A crossed-roller bearing with a split outer ring carries one joint of a robot wrist. We need the part that clamps that outer ring in its aluminium body and also holds the joint's outer seal.

Along the joint axis from the wrist centre: the bearing, 146 mm outside, lies at 65 to 73 mm, and its outer ring may be pressed only outside 141 mm diameter. The body ends in a flat face at 83 mm, 184 mm across, with an internal thread M150 × 1 from 77 to 83 mm. The moving side has a hardened 135 mm neck, and its shoulder begins at 96 mm. The seal is an X-ring of 2.62 mm cord running on the neck.

The tool and the parts beyond tilt the joint with 50 N m at rest and about 100 in motion. Paint and thinner reach the outside. The bearing must be replaceable. We build 150 a year, with one in each.

A split outer ring wants even pressure all round, so the clamp is one threaded ring instead of a circle of screws. It is turned from 6061-T6 tube. Being aluminium like the body, it expands with it, and the grip changes less with temperature than with a steel clamp. It still eases as the wrist warms: the bearing's 8 mm of steel grow less than the aluminium round them, by 2 to 3 µm over 30 K. The ring must be tightened with that much squeeze to spare. The outside is painted.

A nose of 145.96 mm, bored to 141 mm, enters the bearing's seat and presses only the outer ring. When it touches, the 184 mm flange still stands 0.2 mm off the body's face, so the clamping force goes through the bearing. The thread engages over 4 mm, and a relief behind it lets the tool run out. The ring goes in with thread locker of low strength, which keeps it from working loose and seals the thread, so that no thinner creeps along it to the bearing.

The flange ends at 95 mm, 1 mm short of the moving shoulder. Its bore clears the neck by 0.2 mm all round, and a groove at 89 mm, 3.2 mm wide, holds the X-ring. Four 6 mm holes in the rim take a hook spanner, so the ring can be undone to change the bearing.

CAD program (CadQuery, mm):

```python
"""Bend ring."""

import cadquery as cq

LEAD_IN = 0.5  # chamfer at each seat and shoulder
PLAY = 0.04

RA13008 = (130, 146, 8)  # bore, outside, width
GROOVE_WIDTH = 3.2
GROOVE_DEPTH = 2.35
NIP = 0.2  # a ring that clamps a bearing stands so far off its own seat

BEND_SEAL = (135, 89)
BEND_FACE = 83
BEND_SEAM_D = 184
BEND_BEARING_AT = 65
BEND_SHOULDER = 96
BEND_BEARING_END = BEND_BEARING_AT + RA13008[2]

# A fine thread, cut on the lathe; it runs out into a relief.
THREAD_D = 150
THREAD_AT = 76
THREAD_LENGTH = 5
THREAD_RELIEF = 2
THREAD_PITCH = 1

HOLE_D = 6
HOLE_DEPTH = 6


def make_bend_ring():
    c = LEAD_IN
    bottom, top = BEND_BEARING_END, BEND_SHOULDER - 1
    seat = (RA13008[1] - PLAY) / 2
    thread = THREAD_D / 2
    flange, flange_z = BEND_SEAM_D / 2, BEND_FACE + NIP
    recess, recess_z = 141 / 2, 77
    bore = (BEND_SEAL[0] + 0.4) / 2

    # The half section, outside first, with a lead-in on every square edge.
    ring = (
        cq.Workplane("XZ")
        .polyline([
            (seat - c, bottom), (seat, bottom + c),
            (seat, THREAD_AT),
            (thread - c, THREAD_AT), (thread, THREAD_AT + c),
            (thread, flange_z),
            (flange - c, flange_z), (flange, flange_z + c),
            (flange, top - c), (flange - c, top),
            (bore + c, top), (bore, top - c),
            (bore, recess_z + c), (bore + c, recess_z),
            (recess, recess_z),
            (recess, bottom + c), (recess + c, bottom),
        ])
        .close()
        .revolve(360, (0, 0, 0), (0, 1, 0))
    )

    groove = (
        cq.Workplane("XY", origin=(0, 0, BEND_SEAL[1] - GROOVE_WIDTH / 2))
        .circle(BEND_SEAL[0] / 2 + GROOVE_DEPTH)
        .extrude(GROOVE_WIDTH)
    )
    relief = (
        cq.Workplane("XY", origin=(0, 0, THREAD_AT + THREAD_LENGTH))
        .circle((THREAD_D + 0.5) / 2)
        .circle((THREAD_D - 1.6 * THREAD_PITCH) / 2)
        .extrude(THREAD_RELIEF)
    )
    ring = ring.cut(groove).cut(relief)

    # for a hook spanner
    hole = (
        cq.Workplane("XY", origin=(0, 0, BEND_SEAL[1]))
        .polyline([
            (flange + 0.01, 0),
            (flange + 0.01, HOLE_D / 2),
            (flange - HOLE_DEPTH, HOLE_D / 2),
            (flange - HOLE_DEPTH - 0.3 * HOLE_D, 0),
        ])
        .close()
        .revolve(360, (0, 0, 0), (1, 0, 0))
    )
    for k in range(4):
        ring = ring.cut(hole.rotate((0, 0, 0), (0, 0, 1), 360 * k / 4))
    return ring


result = make_bend_ring()
```
